- Closes the mouth of a forged winch hook, so that a slack rope can't let it fall off a bow eye. A ring pushed against it swings it inward.
- Datum: the pivot, a 4 mm rivet through a lug on the hook. The rivet grips 13 mm overall.
- Lug and return spring lie side by side on the rivet and need 10.7 mm between them.
- The underside of the hook's tip is about 32 mm out from the pivot and 6.5 mm to the side. The latch comes to rest against it.
- It must swing inward by at least 40 degrees.
- The spring pushes with 54 N mm when shut and about 150 N mm when open.
- Salt water, sand and knocks. 50,000 a year.

Two cheeks have to straddle the lug and its spring, and something has to bridge the mouth, so the latch is a channel. It is bent from 1 mm DC01 sheet, 13 mm wide outside. That fills the rivet's grip and leaves 11 mm inside.

The web is the working part. It runs from 7 mm to 31.5 mm out from the pivot, and its outer face is 6.5 mm to the side, so its end comes up under the hook's tip and stops there. The spring leg pushes on the inside of the same web.

The cheeks are 8.5 mm deep around the 4.2 mm hole and taper to 3 mm at the end, which leaves room in the hook's bowl when the latch swings in. The forces are small, so soft sheet does. It is stamped and bent in a progressive die, then zinc plated.

CAD program (CadQuery, mm):

```python
"""Latch. A channel about its rivet hole, with the web on its +y side."""

import cadquery as cq

LATCH_HOLE = 4.2
LATCH_T = 1
LATCH_W = 13
LATCH_L = 31.5
LATCH_BACK = 6.5
LATCH_R, LATCH_ROOT = 0.5, 7
LATCH_CHEEK = [(LATCH_ROOT, LATCH_BACK, 0), (LATCH_ROOT, 4, 0.5), (-5, 4, 3.9), (-5, -4.5, 4), (2, -4.5, 4), (LATCH_L, 3.5, 1), (LATCH_L, LATCH_BACK, 0)]


def rounded(corners, depth):
    """A prism through (x, y, corner radius), depth to each side of XY."""
    body = cq.Workplane("XY").polyline([c[:2] for c in corners]).close().extrude(depth, both=True)
    for x, y, r in corners:
        if r:
            body = body.edges("|Z").edges(cq.selectors.NearestToPointSelector((x, y, 0))).fillet(r)
    return body


def channel(length, width, height, t, r):
    """A U along x, open to -y, with its web's back at LATCH_BACK."""
    base = cq.Workplane("XY", origin=(0, LATCH_BACK - height, 0))
    outer = base.box(length, height, width, centered=(True, False, True)).edges("|X and >Y").fillet(r + t)
    inner = base.box(length, height - t, width - 2 * t, centered=(True, False, True)).edges("|X and >Y").fillet(r)
    return outer.cut(inner)


latch = (
    channel(2 * LATCH_L, LATCH_W, LATCH_W, LATCH_T, LATCH_R)
    .intersect(rounded(LATCH_CHEEK, LATCH_W))
    .cut(cq.Workplane("XY").circle(LATCH_HOLE / 2).extrude(LATCH_W, both=True))
)

result = latch
```
